- Turns a palletizing arm on its base and carries the shoulder. 1,000 yearly.
- Datum: swivel axis; Z0 at the reducer's face; X forward, Y left.
- Swivel reducer below: spigot 260, sixteen M12 on 312. Bearing 100×10 at Z57; cable-tube seal 90×10 at Z69.
- Swivel motor, shaft down, at −70.7/70.7/208: spigot 114.3, four M12 on 200, seal 72×8. Its pinion's bearing: 55×20 at Z78.
- Shoulder axis: X145, Z293. Reducer on Y−110: spigot 253, twenty-four M12 on 276. Motor on Y−25: same flange and seal.
- Swivel stop: a slider on the base, rear, radius 217, travel ±45; horn 35 long, top Z−6. Stop just past ±180°.
- Arm buffers, M10: −66/−160/142 facing up; 188/−160/37 tilted 46.5° forward.
- Cable supports: −234/−55/37, −201/−123/37, −86/161/105.
- Peak torques: swivel 4,600 N m, shoulder 7,600.
- Grease inside, dust outside.

Two drives at right angles, with sealed gear rooms between them, call for one stiff cored piece. It is sand-cast in ductile iron and machined from four sides, plus a few holes at an angle.

A 420 mm disc sits on the swivel reducer and a 324 mm drum takes the shoulder's. The neck between them is scooped out on the motor's side, and a ribbed block lifts the swivel motor to its height.

Each motor must line up with a reducer or bearing on the far side of the metal. So each has a throat bored from that far side, on which its seat is centred once the casting is turned over.

On the shoulder, each M12 must hold 7,600/(0.138 × 24) = 2.3 kN by friction, well within its grip in iron. The shoulder motor's threads are blind, to keep the grease in.

The stop dog is 44 mm wide. It halts 45 − 17.5 − 22 = 5.5 mm past the middle, about 1.5° beyond the half turn.

CAD program (CadQuery, mm):

```python
"""Turret. Z0 here is the robot's foot, 247 below the brief's Z0 at the reducer's face; X and Y are the same."""

import math
import cadquery as cq

WAYS = {"+X": (1, 0, 0), "-X": (-1, 0, 0), "+Y": (0, 1, 0), "-Y": (0, -1, 0), "+Z": (0, 0, 1), "-Z": (0, 0, -1)}
PITCH = {5: 0.8, 6: 1, 8: 1.25, 10: 1.5, 12: 1.75}
POINT = math.tan(math.radians(20)) / 2  # length of a 140 degree drill point, in diameters
STOCK = 3  # machining stock on castings
LEAD_IN = 0.6  # chamfer at the mouth of every seat
BEVEL = STOCK + 1  # cast on the rim of a pad, so that facing leaves its edge broken
PRESS = 0.03  # interference of the needle bearing in its seat
BEARING_FIT = 0.01  # interference of a pressed bearing ring, and play of one that slides; no bearing has both rings pressed


def facing(way, x=0, y=0, z=0):
    return cq.Plane((x, y, z), (0, 1, 0) if "X" in way else (1, 0, 0), WAYS[way])


def offset(plane, distance):
    return cq.Plane(plane.origin + plane.zDir * distance, plane.xDir, plane.zDir)


def polar(radius, angle):
    return radius * math.cos(math.radians(angle)), radius * math.sin(math.radians(angle))


def ring(circle, count, start=0):
    return tuple(polar(circle / 2, start + k * 360 / count) for k in range(count))


def corners(x, y):
    return (x, y), (-x, y), (-x, -y), (x, -y)


class Seat:
    """A stepped bore: (diameter, depth) from the mouth inward, a faced ring round it, and the cored hole that goes on below."""

    def __init__(self, plane, steps, faced=0, below=0):
        self.plane = plane  # the face that it starts from; its z points out of the metal
        self.steps = steps
        self.faced = faced
        self.below = below


SHOULDER_X = 145
SHOULDER_Z = 540
MOTOR_SPOTS = ring(200, 4, 45)
TURRET_UNDER = 247
SWIVEL_SPIGOT = 260
DOG_W = 44
DISC_D, DISC_RIM, DISC_TOP, SHOULDER_D = 420, 278, 320, 324
SWIVEL_MOTOR_ANGLE = 135
SWIVEL_MOTOR_Z = 455
SWIVEL_MOTOR_XY = polar(20 + 80, SWIVEL_MOTOR_ANGLE)  # pitch radii of the pinion and the centre gear
NEEDLE_BEARING = (45, 55, 20)  # takes the pinion's tooth force, and runs on its hardened journal
SWIVEL_SEAT = Seat(facing("-Z", z=TURRET_UNDER), ((SWIVEL_SPIGOT, 26),), 350, SWIVEL_SPIGOT - 2 * STOCK)
CENTRE_ROOM_D, CENTRE_ROOM_TOP = 176, 303
CENTRE_SEAT = Seat(facing("-Z", z=CENTRE_ROOM_TOP), ((100 + BEARING_FIT, 11), (90, 23), (74, 30)), below=68)
PINION_SEAT = Seat(facing("-Z", *SWIVEL_MOTOR_XY, CENTRE_ROOM_TOP), ((NEEDLE_BEARING[1] - PRESS, 42), (50, 54)), below=44)
MOTOR_STEPS = ((114.3, 8), (72, 18))  # spigot and lip seal
SWIVEL_MOTOR_SEAT = Seat(facing("+Z", *SWIVEL_MOTOR_XY, SWIVEL_MOTOR_Z), MOTOR_STEPS, below=60)
SHOULDER_MOTOR_Y, SHOULDER_FACE_Y = -25, -110
SHOULDER_MOTOR_SEAT = Seat(facing("+Y", SHOULDER_X, SHOULDER_MOTOR_Y, SHOULDER_Z), MOTOR_STEPS, below=54)
SHOULDER_SEAT = Seat(facing("-Y", SHOULDER_X, SHOULDER_FACE_Y, SHOULDER_Z), ((253, 40),), 330, 258)
SHOULDER_THROAT = Seat(offset(SHOULDER_SEAT.plane, -57), ((60, 14),))
CASE_SPOTS = ring(276, 24, 7.5)
NECK_ROWS = ((272, -56, 166, -102, 66, 54), (339, -30, 218, -104, 32, 44), (406, -16, 266, -104, -12, 34), (473, -4, 288, -104, -42, 24), (540, 4, 290, -104, -56, 20))  # z, x0, x1, y0, y1, corner
FORK_PAD_X, FORK_PAD_Y, FORK_PAD_Z = 108, 215, 282  # pads for the shipping brackets
FORK_PLANES = [facing(way, 0, side * FORK_PAD_Y, FORK_PAD_Z) for way, side in (("+Y", 1), ("-Y", -1))]
SHOULDER_RANGE, OVERRUN = (-90, 135), 1.5
LUG_X = 215
LUG_Y = -160
LUG_Z = 130
BUFFER_H = 15
BUFFER_PLACES = [cq.Plane(cq.Location((SHOULDER_X, 0, SHOULDER_Z), (0, 1, 0), end - side * OVERRUN - 90)
                          * cq.Location(facing(way, LUG_X, LUG_Y, side * (LUG_Z + BUFFER_H))))
                 for end, side, way in zip(SHOULDER_RANGE, (1, -1), ("-Z", "+Z"))]
SWIVEL_OUTLET = facing("+Y", SWIVEL_MOTOR_XY[0] + 12, SWIVEL_MOTOR_XY[1] + 95, SWIVEL_MOTOR_Z - 23)
SHOULDER_GREASE = offset(SHOULDER_MOTOR_SEAT.plane, -5)
MARK_BLOCK = (28, -100, -58, 198)  # zero-mark block on the drum: half width, from and to along y, height over the axis
TONGUE = ((-120, 70), (-256, 0), (-256, -105), (-205, -160), (-110, -150))  # carries the cable brackets
TONGUE_WAY = (cq.Vector(*TONGUE[0]) - cq.Vector(*TONGUE[1])).normalized()
TONGUE_EDGE = offset(cq.Plane((*TONGUE[1], TURRET_UNDER + 16), TONGUE_WAY, (-TONGUE_WAY.y, TONGUE_WAY.x, 0)), 1)
TONGUE_TOP = 284
BRACKET_T = 6
BRACKET_SPOTS = ((12, -16), (12, 16))
RISER_BRACKET_AT = facing("+Z", -246, -55, TONGUE_TOP)
OUTRIGGER_AT = cq.Plane((-205, -112, TONGUE_TOP), (*polar(1, -70), 0), (0, 0, 1))
LEAD_CLAMP_AT = facing("+Y", SWIVEL_MOTOR_XY[0] - 15, SWIVEL_MOTOR_XY[1] + 90, 352)


def outline(points, plane=cq.Plane.XY(), radius=0):
    """A closed wire through corners (x, y) or (x, y, radius)."""
    run = []
    for before, here, after in zip([points[-1], *points], points, [*points[1:], points[0]]):
        corner, r = cq.Vector(*here[:2]), here[2] if len(here) > 2 else radius
        if not r:
            run.append([corner])
            continue
        a, b = ((cq.Vector(*p[:2]) - corner).normalized() for p in (before, after))
        half = math.acos(a.dot(b)) / 2
        run.append([corner + a * (r / math.tan(half)), corner + (a + b).normalized() * (r / math.sin(half) - r), corner + b * (r / math.tan(half))])
    wire = cq.Workplane(plane).moveTo(run[0][0].x, run[0][0].y)
    for here, after in zip(run, run[1:] + run[:1]):
        if len(here) > 1:
            wire = wire.threePointArc(here[1], here[2])
        wire = wire.lineTo(after[0].x, after[0].y)
    return wire.close()


def oblong(x0, x1, y0, y1, radius=0, plane=cq.Plane.XY()):
    return outline(((x0, y0), (x1, y0), (x1, y1), (x0, y1)), plane, radius)


def spin(points, plane=cq.Plane.XY()):
    """Revolves (radius, z) corners about the plane's normal."""
    return outline(points, cq.Plane(plane.origin, plane.xDir, plane.yDir * -1)).revolve(360, (0, 0), (0, 1))


def rod(d, start, end, plane):
    return cq.Workplane(offset(plane, start)).circle(d / 2).extrude(end - start)


def thread(size, length, grip=0):
    """Depth of thread for a screw whose head stands a grip above the joint face."""
    return math.ceil(length - grip + 2 * PITCH[size])


def drilled(plane, spots, d, depth):
    """Through holes."""
    return cq.Workplane(plane).pushPoints(spots).circle(d / 2).extrude(-depth)


def tapped(plane, spots, d, depth, run_out=2.5):
    """Blind threads; each is drilled so many pitches deeper."""
    core, bottom = d - PITCH[d], -depth - run_out * PITCH[d]
    cutter = spin(((0, 0), (d / 2, 0), (d / 2, -depth), (core / 2, -depth), (core / 2, bottom), (0, bottom - POINT * core))).val()
    return cq.Workplane(plane).pushPoints(spots).eachpoint(lambda loc: cutter.moved(loc), True)


def bore(seat):
    line, top = [(0, STOCK + 6), (seat.faced / 2, STOCK + 6), (seat.faced / 2, 0)] if seat.faced else [(0, 0)], 0
    for d, depth in seat.steps:
        line += [(d / 2 + LEAD_IN, -top), (d / 2, -top - LEAD_IN), (d / 2, -depth)]
        top = depth
    return spin([*line, (0, -top)], seat.plane)


def cored(seat, out=STOCK + 4, on=0):
    """The sand that leaves a seat its stock; out and on: how far it runs past the mouth and the last step."""
    line, top = [(0, out)], out
    for d, depth in seat.steps:
        floor = STOCK - depth
        line += [(d / 2 - STOCK, top), (d / 2 - STOCK, floor)]
        top = floor
    if abs(seat.below / 2 - line[-1][0]) > 0.01:
        line.append((seat.below / 2, top))
    top = -seat.steps[-1][1] - on
    return spin([*line, (seat.below / 2, top), (0, top)], seat.plane)


def skim(x, y, plane):
    """Takes the stock off a pad."""
    return outline(corners(x, y), plane).extrude(STOCK + 1)


def blend(body, feature, radius):
    """Joins a feature to the body and fillets the seam."""
    old = cq.Compound.makeCompound([*body.edges().vals(), *feature.edges().vals()])

    def on_seam(edge):
        return old.distance(cq.Vertex.makeVertex(*edge.positionAt(0.5).toTuple())) > 0.01

    return body.union(feature).edges().filter(on_seam).fillet(radius)


def turret_skin():
    under, motor, axis = facing("+Z", z=TURRET_UNDER + 1), SWIVEL_MOTOR_SEAT.plane, facing("+Y", SHOULDER_X, 0, SHOULDER_Z)
    skin = spin(((0, TURRET_UNDER - STOCK), (172, TURRET_UNDER - STOCK), (174, TURRET_UNDER + 1), (DISC_D / 2, TURRET_UNDER + 1), (DISC_D / 2 - 1, DISC_RIM, 8), (178, DISC_RIM + 6, 20),
                 (146, DISC_TOP, 20), (0, DISC_TOP)))

    # the neck under the drum, scooped out on the motor's side
    neck = cq.Solid.makeLoft([oblong(*row[1:], plane=facing("+Z", z=row[0])).val() for row in NECK_ROWS])
    skin = blend(skin, cq.Workplane(obj=neck), 20)
    skin = skin.cut(outline(((-6, DISC_TOP, 12), (176, DISC_TOP, 14), (262, 470), (16, 470)), facing("-Y", y=-76)).extrude(-200))
    skin = skin.cut(oblong(-80, 30, DISC_TOP, 470, plane=facing("-Y", y=-54)).extrude(-200))
    skin = skin.union(spin(((0, DISC_TOP - 5), (58, DISC_TOP - 5), (55, DISC_TOP + 12, 3), (0, DISC_TOP + 12))))
    skin = skin.union(spin(((0, SHOULDER_FACE_Y - STOCK), (SHOULDER_D / 2 - BEVEL, SHOULDER_FACE_Y - STOCK), (SHOULDER_D / 2, SHOULDER_FACE_Y - STOCK + BEVEL), (SHOULDER_D / 2, -50, 14),
                            (132, SHOULDER_MOTOR_Y - 5, 14), (0, SHOULDER_MOTOR_Y - 5)), axis))
    flange = outline(corners(93, 93), offset(SHOULDER_MOTOR_SEAT.plane, STOCK), 20).extrude(-12).faces(">Y").edges().chamfer(BEVEL)
    skin = blend(skin, flange, 3)
    half, y0, y1, height = MARK_BLOCK
    skin = blend(skin, oblong(-half, half, y0, y1, 6, facing("+Z", SHOULDER_X, 0, SHOULDER_Z + height)).extrude(-48), 5)

    # the swivel motor's block, with its pockets
    block = oblong(-90, 88, -32, 90, 14, offset(motor, -30)).extrude(-150)
    for x0, x1 in ((-78, -22), (-8, 76)):
        block = block.cut(oblong(x0, x1, DISC_TOP + 4, SWIVEL_MOTOR_Z - 40, 10, facing("-Y", motor.origin.x, motor.origin.y + 48)).extrude(-50))
    for side in (-1, 1):
        block = block.cut(oblong(-18, 34, DISC_TOP + 4, SWIVEL_MOTOR_Z - 40, 10, facing("+X", motor.origin.x + side * 48, motor.origin.y)).extrude(side * 50))
    block = block.union(rod(92, -150, -20, motor))
    block = block.union(outline(corners(95, 95), offset(motor, STOCK), 16).extrude(-STOCK - 32).faces(">Z").edges().chamfer(BEVEL))
    skin = skin.union(block)

    pad = oblong(-20, 20, 85, FORK_PAD_Y + STOCK).extrude(68, taper=1)
    pad = pad.faces(">Z").edges("|Y").fillet(7)
    pad = pad.faces(">Y").edges("not <Z").chamfer(BEVEL)
    foot = pad.faces("<Z").wires().toPending().extrude(STOCK + 1, combine=False, taper=2).mirror("XY")  # faced with the reducer's seat, to locate the later set-ups
    pad = pad.union(foot)
    for x in (-FORK_PAD_X, FORK_PAD_X):
        placed = pad.translate((x, 0, TURRET_UNDER + 1))
        skin = skin.union(placed).union(placed.mirror("XZ"))

    skin = skin.union(outline(TONGUE, under, 24).extrude(TONGUE_TOP - TURRET_UNDER - 1, taper=2))
    skin = skin.union(oblong(14, 52, -13, 15, plane=TONGUE_EDGE).extrude(-6))

    # stop dog
    dog = outline(((130, 250, 6), (201, 250, 6), (203, 214, 6), (226, 214, 6), (230, 290, 20), (196, 316, 30), (130, 316, 6)), facing("-Y", y=DOG_W / 2)).extrude(DOG_W)
    skin = skin.union(dog.faces("|Y").edges().fillet(4))

    rear, front = BUFFER_PLACES
    rear_top = cq.Plane(rear.origin, (1, 0, -rear.zDir.x / rear.zDir.z), rear.zDir)
    lug = cq.Solid.makeLoft([oblong(-110, -35, -186, -130, 12, offset(under, 20)).val(), outline(corners(23, 22), rear_top, 10).val()])
    skin = skin.union(cq.Workplane(obj=lug))
    skin = skin.union(outline(corners(21, 24), front, 8).extrude(-26))
    return skin.union(outline(((110, 249), (168, 249), (180, 262), (160, 292), (110, 292)), facing("-Y", y=LUG_Y + 30)).extrude(52))


def turret_room():
    return (
        cored(SWIVEL_SEAT, on=9)
        .union(rod(CENTRE_ROOM_D, 0, 30, CENTRE_SEAT.plane))
        .union(cored(CENTRE_SEAT, on=4))
        .union(rod(NEEDLE_BEARING[1] + 3, 0, 31, PINION_SEAT.plane))
        .union(cored(PINION_SEAT))
        .union(cored(SWIVEL_MOTOR_SEAT, on=84))
        .union(cored(SHOULDER_SEAT, on=17))
        .union(cored(SHOULDER_MOTOR_SEAT, on=13))
    )


turret = turret_skin().cut(turret_room())
for seat in (SWIVEL_MOTOR_SEAT, SHOULDER_MOTOR_SEAT):
    turret = turret.cut(skim(96, 96, seat.plane))
for plane in FORK_PLANES:
    turret = turret.cut(skim(140, 40, plane))
turret = turret.cut(skim(140, DISC_D, SWIVEL_SEAT.plane))
for seat in (SWIVEL_SEAT, CENTRE_SEAT, PINION_SEAT, SWIVEL_MOTOR_SEAT, SHOULDER_SEAT, SHOULDER_THROAT, SHOULDER_MOTOR_SEAT):
    turret = turret.cut(bore(seat))

threads = cq.Workplane()
for pattern in (
    tapped(SWIVEL_SEAT.plane, ring(312, 16, 11.25), 12, thread(12, 55, 39)),
    tapped(SWIVEL_MOTOR_SEAT.plane, MOTOR_SPOTS, 12, thread(12, 35, 18)),
    tapped(SHOULDER_MOTOR_SEAT.plane, MOTOR_SPOTS, 12, 20, run_out=1.2),  # blind, to keep the grease in, and cut with a bottoming tap
    tapped(SHOULDER_SEAT.plane, CASE_SPOTS, 12, thread(12, 55, 35)),
    drilled(facing("+Z", z=DISC_TOP), (polar(108, 65), polar(108, 206)), 10, DISC_TOP - TURRET_UNDER - 26),
    drilled(SHOULDER_GREASE, ((0, -110), (110, 0)), 10, 27),
    *(tapped(plane, corners(FORK_PAD_X, 19), 12, 20) for plane in FORK_PLANES),
    *(tapped(plane, BRACKET_SPOTS, 6, thread(6, 16, BRACKET_T)) for plane in (RISER_BRACKET_AT, OUTRIGGER_AT)),
    *(tapped(plane, ((0, 0),), 10, 18) for plane in BUFFER_PLACES),
    tapped(LEAD_CLAMP_AT, ((0, -14), (0, 14)), 5, thread(5, 35, 28)),
    tapped(facing("+Y", SHOULDER_X + 12, MARK_BLOCK[2], SHOULDER_Z + 182), ((0, -8), (0, 8)), 8, thread(8, 10)),
    tapped(TONGUE_EDGE, ((24, 0), (42, 0)), 8, thread(8, 10)),
    tapped(SWIVEL_OUTLET, ((0, 0),), 10, 12),
):
    threads = threads.add(pattern)
turret = turret.cut(threads)

for plane in (RISER_BRACKET_AT, OUTRIGGER_AT):
    turret = turret.cut(drilled(plane, BRACKET_SPOTS, 6 - PITCH[6], TONGUE_TOP - TURRET_UNDER))  # drilled right through to fix the turret for machining
turret = turret.cut(drilled(SHOULDER_GREASE, CASE_SPOTS[::2], 8, 52))  # every second thread for the reducer is open to the motor's side
turret = turret.cut(drilled(SWIVEL_OUTLET, ((0, 0),), 10 - PITCH[10], 74))

result = turret
```
